Please design the cross member of a pipe-rail robot's chassis. It lies across two longitudinal rails, 40 mm wide, whose centres are 200 mm either side of the robot's middle, and it is joined to both for good. The deck and side covers rest on it, 40 mm above the rails' top faces. Their M5 screws come down at 60 and 290 mm either side of the middle; only the top is reachable once the covers are on. The covers' inner walls stand 353.5 mm from the middle. Supports of the lift are joined to its top, up to 216 mm from the middle. The worst load is 1,200 N down at mid-span, from the lift settling on its rest. The air is warm and wet, and the ends are exposed to it. We need 120 a year.

The member has to fill 40 mm between rail and deck, carry 1,200 N at mid-span and take screws from above. A square 40 × 40 × 2 tube in S235 does all three, and it welds straight onto the rails. Over the 400 mm between rail centres the moment is 1,200 × 400/4 = 120 N m. With a section modulus of about 3,470 mm³, rounded corners included, that gives 35 MPa, so a thicker wall would only add mass.

It is sawn square to 680 mm. That leaves 13.5 mm to the cover wall at each end, enough for the head of a push-in plug that keeps water out.

A 2 mm wall is too thin for a good M5 thread. The top face therefore has four 7 mm holes, at 60 and 290 mm either side, for blind rivet nuts set after coating. The holes go through the top wall only and are drilled in a jig.

CAD program (build123d, mm):

```python
"""Cross tube."""

from build123d import *

SIDES = (1, -1)
UNDER = (Align.CENTER, Align.CENTER, Align.MAX)
RIVET_NUT = {5: (7, 12), 6: (9, 14), 8: (11, 17)}  # hole, length
cover_screw_x, deck_screw_x = 290, 60
tube, tube_wall, tube_r = 40, 2, 4
cross_l = 680
handle_d = 25
saddle_t = 6
box_size = (300, 400, 150)
handle_x = box_size[0] / 2 + saddle_t + handle_d / 2


def holes(places, d, depth):
    with Locations(*places):
        Cylinder(d / 2, depth, align=UNDER, mode=Mode.SUBTRACT)


def box_section(w, h, r=tube_r):
    with BuildSketch() as section:
        RectangleRounded(w, h, r)
        RectangleRounded(w - 2 * tube_wall, h - 2 * tube_wall, r - tube_wall, mode=Mode.SUBTRACT)
    return section.sketch


length = cross_l
deck_nuts = True
handle_nuts = False

with BuildPart() as part:
    extrude(Plane.YZ * box_section(tube, tube), length / 2, both=True)
    if deck_nuts:
        holes([Pos(s * x, 0, tube / 2) for s in SIDES for x in (cover_screw_x, deck_screw_x)], RIVET_NUT[5][0], tube_wall)
    if handle_nuts:
        holes([Pos(s * handle_x, 0, tube / 2) for s in SIDES], RIVET_NUT[8][0], tube_wall)

result = part.part
```
